Two hundred times a year we need a support for the free end of a robot arm's drive screw, whose 26 x 8 mm bearing is fixed on the screw and must shift lengthwise as the arm warms. It stands in the arm's channel on two ledges with inner edges 61 mm apart and shoulders 92 mm apart; the screw's axis is 18 mm above the ledges and the channel's floor 16 mm below them. Measured back from the channel's end, which it may not pass, the bearing lies at 4 to 12 mm, M5 threads in the ledges at 7 mm, 39 mm either side of the axis, and the cover's M4 screws at 7 mm, 15 mm either side and 53.5 mm above the ledges, between cover ribs that are 70 mm apart and hang 5.5 mm lower; the slider comes to 35 mm and needs two 18 mm long M4 stops, 27 mm either side and 36 mm above the ledges.

The bearing carries only side load here, so a short piece will do: 14 mm along the screw, milled from 6061. With the 18 mm stops on its inner face it leaves 3 mm before the slider touches them.

The 26 mm seat goes right through without a shoulder. The outer ring can slide in it, so the screw is not squeezed when steel and aluminium grow differently.

The section stands on the ledges with 12 mm thick wings. They are 91.9 mm wide between the 92 mm shoulders, so the axis is centred without dowels, and one M5 screw holds it down on each side. A keel goes down between the ledges. The upper part is 66 mm wide and ends under the cover, with two M4 threads to hold it.

The model, in CadQuery:

```python
"""Tip holder. x runs along the screw, and the channel ends at x = 680. y = 0 is the screw's axis.
z is measured up from the channel's underside: the ledges are at z = 20, the screw's axis at z = 38."""

import cadquery as cq

PITCH = {3: 0.5, 4: 0.7, 5: 0.8, 6: 1, 8: 1.25}
TAP_DRILL = {3: 2.5, 4: 3.3, 5: 4.2, 6: 5, 8: 6.8}
CLEAR = {3: 3.4, 4: 4.5, 5: 5.5, 6: 6.6, 8: 9}
LEAD_IN = 0.5
RAIL15_W = 15  # size 15 low profile guide
B6000_OUTER = 26
BUFFER_M, BUFFER_THREAD = 4, 8.5
SEAT = 20  # height of the ledges above the channel's underside
Y_L = 680
Y_SCREW_Z = 38
Y_RAIL_Y = 38.5
Y_COVER_UNDER = 73.5
Y_COVER_SCREW_X, Y_COVER_SCREW_Y = 673, 15
Y_BUFFER = (27, 56)
Y_SHOULDER = Y_RAIL_Y + RAIL15_W / 2
Y_REGISTER = Y_SHOULDER - 0.05
KEEL, WING, HALF, BOLT_Y = (29, 8), 32, 33, 39  # the holder's section
TIP_X0, TIP_BOLT = 666, 673


def both(v):
    return (-v, v)


def whole(half):
    """An outline from its right half."""
    return [*half, *((-a, b) for a, b in reversed(half))]


def tap(body, face, spots, m, depth):
    """A blind thread, with the tap drill's run-on."""
    body = body.copyWorkplane(face).pushPoints(spots).hole(m, depth)
    return body.copyWorkplane(face).pushPoints(spots).hole(TAP_DRILL[m], depth + 2 * PITCH[m])


end = cq.Workplane("ZY", origin=(TIP_X0, 0, 0))  # drawn in z, y
wing_top = cq.Workplane("XY", origin=(0, 0, WING))
top = cq.Workplane("XY", origin=(0, 0, Y_COVER_UNDER))

# The winged section that stands on the ledges, registered between the rail shoulders.
section = whole([KEEL, (KEEL[0], SEAT), (Y_REGISTER, SEAT), (Y_REGISTER, WING), (HALF, WING), (HALF, Y_COVER_UNDER)])
body = cq.Workplane("YZ", origin=(TIP_X0, 0, 0)).polyline(section).close().extrude(Y_L - TIP_X0)

# A bored hole with its lead-in.
body = body.copyWorkplane(end).pushPoints([(Y_SCREW_Z, 0)]).hole(B6000_OUTER)
body = body.faces("<X").edges("%CIRCLE").chamfer(LEAD_IN)

body = (
    body.copyWorkplane(wing_top)
    .pushPoints([(TIP_BOLT, y) for y in both(BOLT_Y)])
    .hole(CLEAR[5], WING - SEAT)
)
body = tap(body, top, [(Y_COVER_SCREW_X, y) for y in both(Y_COVER_SCREW_Y)], 4, 9)
body = tap(body, end, [(Y_BUFFER[1], y) for y in both(Y_BUFFER[0])], BUFFER_M, BUFFER_THREAD)

result = body
```
